- Job: one side of a welded frame that carries a drone's sling load between two upright side plates.
- Datum: the middle of the bar's length and height.
- Side plate: 4 mm thick, flat against the outer face, with two M6 bolts at -108 and +110 mm along the bar. Their lock nuts are inside the frame and need a socket.
- Four crossbars, 20 wide and 40 high, are welded square to the inner face, centred at ±37 and ±135 mm.
- Load: 2 kN in all from the sling (800 N at 2.5 g), half on each side, entering at ±37 mm.
- Weather: rain and fertiliser.
- Yearly need: 300.

Between the bolts the bar is a beam with 500 N at each of two crossbars: 500 N x 72 mm = 36 N m. A 20 x 40 x 2 box in 6061-T6, set upright, sees 16 MPa. That leaves plenty for the metal that welding softens. The 40 mm height also matches the crossbars, so their ends weld all round.

I saw it to 290 mm, flush with the outer crossbars, and drill it. Each bolt clamps only the outer wall, through a 6.6 mm hole, because a bolt through both walls would crush the box. A 16 mm hole in the inner wall lets in the nut and its socket. The 2 mm wall is there for this clamping. All the holes lie at mid-height, where bending is least, and between the crossbars, clear of the welds.

The model, in OpenSCAD:

```openscad
// Lift side bar.

$fn = 96;

eps = 0.5;
upright_bolt_y = [-128, 90];
lift_y = -20;
lift_length = 290;
lift_side_bar = [20, 40, 2];  // its bolts clamp one wall
screw_clear = 6.6;  // M6
access = 16;

// Along x about the origin.
module box_tube(w, h, wall, length) {
    rotate([90, 0, 90])
        linear_extrude(length, center = true)
            difference() {
                square([w, h], center = true);
                square([w - 2 * wall, h - 2 * wall], center = true);
            }
}

// Through a tube: a screw clamps the far wall alone, and its head or nut goes in by the near one.
module one_wall(across) {
    rotate([-90, 0, 0]) {
        cylinder(d = access, h = across / 2 + eps);
        cylinder(d = screw_clear, h = across + 2 * eps, center = true);
    }
}

difference() {
    box_tube(lift_side_bar[0], lift_side_bar[1], lift_side_bar[2], lift_length);
    for (y = upright_bolt_y)
        translate([y - lift_y, 0, 0])
            one_wall(lift_side_bar[0]);
}
```
